In a robot's waist drive, the sensor that reads the output's angle sits at the rear, behind motor and brake. Something has to carry the output's rotation back to it, through the hollow motor shaft.

All depths are from the output face. The output flange has a 14 mm bore from 2.5 to 7.5 mm deep, where your part is fixed for good. Behind that step its bore is 10.4 mm, down to 20.5 mm deep. The motor shaft's bore is 11 mm, from 21.5 to 94.5 mm deep, and it turns at up to 900 rpm while your part moves at most 7.5 rpm; they must never touch. At the rear, a magnet ring of 9.5 mm bore and 2 mm height is bonded on, and its far face lies at 97.5 mm.

There is no load but the ring's 1.6 g. What counts is that the ring runs true to the output. One goes in each robot, 200 a year.

Running true matters more than strength here, so this is a turned part in 6061, 95 mm long. Its head and the magnet's step are turned in one setting, which puts them on one axis whatever the bar does.

The head is 14.02 mm across and 5 mm long. It presses into the 14 mm bore with 0.02 mm of interference, and a 0.3 mm lead-in starts it straight. That fit alone holds the tube, whose other 90 mm stand free.

The shank is 10 mm, which leaves 0.2 mm all round in the flange's 10.4 mm bore and 0.5 mm inside the 11 mm motor shaft. A thicker tube would eat up those gaps, and a thin one would be hard to turn at this length. The step at the end is 9.46 mm across and 2 mm long, so the ring slides on with room for glue and seats against the shoulder.

The tube is drilled through at 8 mm from both ends, with a 1 mm wall, and its mouths are broken by 0.4 mm.

The part in CadQuery (millimetres):

```python
"""Cable tube 32. Its head is pressed onto a step in the output flange; turned in the same setting, the step at its far end carries the output's magnet."""

import cadquery as cq

LEAD_IN = 0.3
PILOT_PLAY = 0.04
RING_PRESS = 0.02

length = 40  # reducer
stator = (85, 52, 27)  # outside, bore, length
brake = (80, 14, 70)  # outside, length, screw circle

stator_end = length + 6 + stator[2]
back = stator_end + 7.5
brake_end = back + brake[1]
tube_end = brake_end + 3

TUBE_D, TUBE_BORE, TUBE_HEAD, TUBE_MOUTH = 10, 8, (14, 5), 0.4
OUTPUT_RING = (15, 9.5, 2)
SPIGOT = 2

head, r, step, top = (TUBE_HEAD[0] + RING_PRESS) / 2, TUBE_D / 2, (OUTPUT_RING[1] - PILOT_PLAY) / 2, -SPIGOT - 0.5
neck, ring, bore = top - TUBE_HEAD[1], OUTPUT_RING[2] - tube_end, TUBE_BORE / 2

tube = (
    cq.Workplane("XZ")
    .polyline([
        (bore + TUBE_MOUTH, top),
        (head, top),
        (head, neck + LEAD_IN),
        (head - LEAD_IN, neck),
        (r, neck),
        (r, ring),
        (step, ring),
        (step, -tube_end),
        (bore + TUBE_MOUTH, -tube_end),
        (bore, TUBE_MOUTH - tube_end),
        (bore, top - TUBE_MOUTH),
    ])
    .close()
    .revolve(360, (0, 0, 0), (0, 1, 0))
)

result = tube
```
